The left wall of a withdrawable breaker's drive box carries a control board, a shutter ramp and a side shield, and half of the truck's weight (at most 150 kg) when it is lifted at 136/446 (points are y/z in mm, back from the front beam and up from the wheel flanges). It fits inside a folded back with corners at 9/478, 170/478, 170/272, 214/111 and 401/111, on a floor at z 52 and behind a sill up to 13/66. A 25 mm shaft 469 mm long enters through it at 142/170, and an 8 mm one 242 mm long at 90/403, the next partition being 105 mm away; board standoffs (M4) sit at 34/265, 34/445 and 106/350, 11.9 mm ramp spigots at 276/101 and 346/101, and M4 shield screws at 87/113 and 87/412; snap-in caps close a 46 mm hole at 142/170 and an 18 mm one at 229/81; 1,500 are needed a year, for indoor use.

Board, ramp and shield need only a flat face, so the wall is a plain 4 mm S235 plate, laser cut to the inside line of the back, floor and sill. It needs no bends, because those neighbours stiffen its edges once it is welded in.

Both shafts are longer than the 105 mm bay behind the wall, so they cannot be turned into place from inside. They go in endways, through a 46 mm and an 8.5 mm hole.

The lifting hole is 34 mm wide and leaves 15 mm of plate above it. Half of 150 kg is 736 N, and 736 / (2 x 15 x 4) = 6 MPa of shear, so the hole needs no doubler.

The shield's two holes are tapped M4 in the plate. The board's are 4.5 mm clearance holes, and the ramp's spigots sit in 12 mm holes, which place them for welding. A second 34 mm hole, two of 18 mm and a few small ones complete the plate.

The model, in CadQuery:

```python
"""Left side, drawn flat: X runs back from the front beam, Y up from the wheel flanges, and Z inward from the wall's outer face."""

import math
import cadquery as cq

FRAME_T = 4
FRAME_LOW = 48
FRAME_TOP = 482
FRAME_FRONT, FRAME_BACK, FRAME_REAR, KINK_Z, DECK_Y, DECK_Z = 9, 174, 405, 272, 217.5, 115
FLOOR_Z = FRAME_LOW + FRAME_T
SILL_Y, SILL_T, SILL_TOP = 7, 6, 66
LIFT_HOLE = (136, 446)
ROD_HOLE_Z = 90
SPARE_HOLES, SPARE_PORT = [(108, 226), (34, 250), (34, 204)], (42, 192)  # in the left side
LARGE_CAP, SMALL_CAP = 46, 18  # holes under the caps
WING_SCREWS = [(87, 113), (87, 412)]
RAMP_Z = 117
RAMP_HOLES_Y, RAMP_HOLE_DZ = (276, 346), 16
POLE_Y = 322
MAIN, ROCKER = (142, 170), (229, 81)
CAMSHAFT = (68, 308)
FLAG_SHAFT = (90, 403)
FLAG_D = 8
BOARD_SCREWS = [(34, 445), (34, 265), (106, 350)]

# Sides and partitions fit inside the back, on the floor and behind the sill.
half_t = FRAME_T / 2
lean = math.atan2(DECK_Y - FRAME_BACK, KINK_Z - (DECK_Z - half_t))  # of the sloping back, from upright
top_corner = (FRAME_BACK - FRAME_T, FRAME_TOP - FRAME_T)
kink_corner = (FRAME_BACK - FRAME_T, KINK_Z - half_t * math.tan(lean / 2))
deck_corner = (DECK_Y - half_t - half_t * math.tan((math.pi / 2 - lean) / 2), DECK_Z - FRAME_T)
rear_corner = (FRAME_REAR - FRAME_T, DECK_Z - FRAME_T)

plate = (
    cq.Workplane("XY")
    .polyline([
        (FRAME_FRONT, FRAME_TOP - FRAME_T),
        top_corner,
        kink_corner,
        deck_corner,
        rear_corner,
        (FRAME_REAR - FRAME_T, FLOOR_Z),
        (SILL_Y + SILL_T, FLOOR_Z),
        (SILL_Y + SILL_T, SILL_TOP),
        (FRAME_FRONT, SILL_TOP),
    ])
    .close()
    .extrude(FRAME_T)
)

# The corners follow the bends of the back
for corner, radius in [
    (top_corner, FRAME_T),
    (kink_corner, 2 * FRAME_T),
    (deck_corner, 2 * FRAME_T),
    (rear_corner, FRAME_T),
]:
    plate = plate.edges(cq.selectors.NearestToPointSelector((*corner, half_t))).fillet(radius)

# Round holes: diameter, points
for d, points in [
    (34, [LIFT_HOLE, CAMSHAFT]),
    (LARGE_CAP, [MAIN]),
    (SMALL_CAP, [ROCKER, (POLE_Y, ROD_HOLE_Z)]),
    (12, [(y, RAMP_Z - RAMP_HOLE_DZ) for y in RAMP_HOLES_Y]),
    (4, WING_SCREWS),
    (4.5, BOARD_SCREWS),
    (5, SPARE_HOLES),
    (10, [SPARE_PORT]),
    (FLAG_D + 0.5, [FLAG_SHAFT]),
]:
    plate = plate.cut(cq.Workplane("XY").pushPoints(points).circle(d / 2).extrude(FRAME_T))

result = plate
```
